The base of our vibration slip table is a welded steel box filled with concrete. Please design the upright wall round its front half; a rear half closes the box at y = 0.

Datum: centre of the floor plate's top, with y towards the rear.
- The deck lies 130 mm up. It measures 1,026 x 1,038 mm with 22 mm corner radii, and the wall finishes flush with it.
- Two ribs along x are welded in before the box is closed.
- A 40 mm lifting bar is then pushed through from the side, at y = -280, z = 80, and stands out at both ends. A 1,600 kg lift on four such ends puts 1,600 x 9.81/4 = 3.9 kN on each.
- The front face takes an M8 earth bolt at x = 335, z = 30, and a nameplate centred at x = 0, z = 68. Its two 2.5 mm pins are 59 mm apart and go 5 mm deep.

Wet concrete must stay in. Oil may splash the outside. We build 20 a year.

The wall has to go on after the ribs, so it is a U that slides on from the front. It is laser-cut from 10 mm S235, which welds readily to floor plate and deck, then bent, welded in and painted. Bent corners leave only two upright seams, in the middle of the sides. The 12 mm inner radius plus 10 mm of plate gives the deck's 22 mm corner.

The lifting bar's holes are 42 mm wide, so the long bar slides in easily. Their centres are at 81 mm: the bar then lies on the bottom of each hole at exactly 80 mm while it is welded. Spread over 40 x 10 mm, 3.9 kN is about 10 MPa.

The earth thread goes right through, so its bolt must be in place before the concrete is poured. The nameplate's pin holes are only 7 mm deep. The 3 mm left behind them holds the concrete back without plugs.

The model, in CadQuery:

```python
"""Front skin."""

import cadquery as cq

MOAT_W = 948
MOAT_L = 960
BASE_OUT, SKIN_H, SKIN_R = 39, 130, 12
SKIN_T = 10
LIFT_D = 40
LIFT_HOLE = 42
LIFT_Y = 280
LIFT_Z = 80
EARTH_D, EARTH_X, EARTH_Z = 8, 335, 30
LABEL_PINS, LABEL_PIN_D, LABEL_PIN_DEPTH = 59, 2.5, 7
BASE_LABEL_Z = 68
BASE_X, BASE_Y = MOAT_W / 2 + BASE_OUT, MOAT_L / 2 + BASE_OUT
LIFT_HOLE_Z = LIFT_Z + (LIFT_HOLE - LIFT_D) / 2


def rounded_block(x, y, radius):
    """Block from y = 0 forward to -y, its two front upright edges rounded."""
    return (
        cq.Workplane("XY")
        .box(2 * x, y, SKIN_H, centered=(True, False, False))
        .translate((0, -y, 0))
        .edges("|Z and <Y")
        .fillet(radius)
    )


def make_rear_skin():
    outside = rounded_block(BASE_X, BASE_Y, SKIN_R + SKIN_T)
    inside = rounded_block(BASE_X - SKIN_T, BASE_Y - SKIN_T, SKIN_R)
    lift_holes = (
        cq.Workplane("YZ", origin=(0, -LIFT_Y, LIFT_HOLE_Z))
        .circle(LIFT_HOLE / 2)
        .extrude(BASE_X + 1, both=True)
    )
    return outside.cut(inside).cut(lift_holes)


result = (
    make_rear_skin()
    .copyWorkplane(cq.Workplane("XZ", origin=(EARTH_X, -BASE_Y, EARTH_Z)))
    .pushPoints([(0, 0)])
    .hole(EARTH_D, SKIN_T)
    .copyWorkplane(cq.Workplane("XZ", origin=(0, -BASE_Y, BASE_LABEL_Z)))
    .pushPoints([(-LABEL_PINS / 2, 0), (LABEL_PINS / 2, 0)])
    .hole(LABEL_PIN_D, LABEL_PIN_DEPTH)
)
```
